We stack the drone's electronics in the open on top of the hub. This shelf carries the flight controller and both radios, and holds up the antennas above. Twelve a year.

Centre is (0, 0). Four M4 standoffs support it from below on a 60 mm radius, and four more stand on it at 40 mm, all at 45°, 135° and so on.

Each unit has two M4 threads in its underside, spaced along x:
- flight controller, 92 × 44 mm, centred, threads 70 mm apart
- modem, 64 × 30 mm, at y = 56, threads 44 mm apart
- stop receiver, 60 × 26 mm, at y = −56, threads 44 mm apart

With the antennas, the shelf bears under 0.6 kg, and three times that in a landing. Leads pass outside, so keep within a 95 mm radius. It gets wet.

Three boxes side by side and two rings of standoffs fit best on a round plate. The modem's outer corner lies 78 mm from the centre, so a disc 176 mm across holds every unit with 10 mm to spare and still leaves the leads their way round the edge.

The load is below 20 N even in a landing, so 2 mm of 5052 sheet is ample. It is laser cut flat and anodised, since it stands in the rain.

All fourteen holes are 4.5 mm, for M4 screws with a little play: four for the standoffs below, four for those above, and two for each unit. One hole size and one thread keep the stack simple to take apart.

The model, in CadQuery:

```python
"""Middle tier."""

import math
import cadquery as cq

THIN = 2  # thickness of the sheet
CLEAR = {3: 3.4, 4: 4.5, 5: 5.5, 6: 6.6, 8: 9}  # clearance holes by thread
TIER_D = (150, 176, 104)
TIER_POSTS = (60, 40)  # radius of the lower and the upper standoffs
AUTOPILOT_PITCH = 70
MODEM_Y = 56
MODEM_PITCH = 44
RECEIVER_Y = -56
RECEIVER_PITCH = 44


def polar(radius, angle):
    return radius * math.cos(math.radians(angle)), radius * math.sin(math.radians(angle))


def circle_of(count, radius, first=0):
    return [polar(radius, first + 360 / count * k) for k in range(count)]


def pair(pitch, y=0):
    return [(pitch / 2, y), (-pitch / 2, y)]


LOWER_POSTS, UPPER_POSTS = [circle_of(4, radius, 45) for radius in TIER_POSTS]

STACK_HOLES = pair(AUTOPILOT_PITCH) + pair(MODEM_PITCH, MODEM_Y) + pair(RECEIVER_PITCH, RECEIVER_Y)


def make_middle_tier():
    return (
        cq.Workplane("XY")
        .circle(TIER_D[1] / 2)
        .pushPoints(LOWER_POSTS + UPPER_POSTS + STACK_HOLES)
        .circle(CLEAR[4] / 2)
        .extrude(THIN)
    )


result = make_middle_tier()
```
